Please design a foot for the legs of a workshop cabinet. Each leg is a folded steel angle, 55 × 55 mm outside and 1.5 mm thick, with an inside bend radius of 1.5 mm. Its end is cut square and must stand 11 mm above the floor. The buyer pushes the foot on by hand, without tools or glue, and it has to stay on when the cabinet is lifted. The loaded cabinet weighs 1,300 N; on a floor that is not quite flat, two legs may carry all of it, so count on 650 N straight down on one foot. The cut end of the leg, its outer corners rounded, bears on only about 155 mm². The floor is dry, level concrete with some sharp grit on it. Four feet go on each cabinet, which makes 12,000 a year.

The foot has to grip thin sheet and keep its cut end off the floor. Natural rubber does both: it stretches over the steel and holds by friction. It is pressed in a mould from a weighed charge.

The foot follows the leg's L shape. Its pocket is 13 mm deep and 0.1 mm tight on every side, so a 1.3 mm slot takes the 1.5 mm sheet. The walls thin from 2.8 to 2.5 mm toward the top, to leave the mould.

Under the steel the sole is solid, 11 mm thick. The leg's end presses on it with 650 / 155 = 4 MPa, and the thickness spreads that. At the floor the foot is 4 mm larger than the leg all round, about 1,100 mm², which brings the pressure down to 0.6 MPa. This wider bead is 3 mm high, and the mould parts at its upper edge. Whether the edge cuts in is to be tested.

CAD program (build123d, mm):

```python
"""Foot."""

from build123d import *

HEAVY = 1.5
LEG_W = 55
FOOT_H, FOOT_SOLE, FOOT_WALL, FOOT_BEAD = 24, 11, 3, 3

def angle(z, out):
    """The leg's section, `out` larger all round."""
    with BuildSketch(Plane.XY.offset(z)) as section:
        Polygon((out, -out), (out, LEG_W + out), (-HEAVY - out, LEG_W + out), (-HEAVY - out, HEAVY + out), (-LEG_W - out, HEAVY + out), (-LEG_W - out, -out), align=None)
        fillet(section.vertices().sort_by_distance((out, -out))[0], 2 * HEAVY + out)
        fillet(section.vertices().sort_by_distance((-HEAVY - out, HEAVY + out))[0], HEAVY)
        if out > 0:
            fillet(section.vertices().group_by(Axis.X)[0] + section.vertices().group_by(Axis.Y)[-1], 2)
    return section.sketch

with BuildPart() as foot:
    extrude(angle(0, FOOT_WALL), FOOT_H, taper=1.5)
    extrude(angle(0, FOOT_WALL + 1), FOOT_BEAD)
    extrude(angle(FOOT_SOLE, -0.1), FOOT_H, mode=Mode.SUBTRACT)

result = foot.part
```
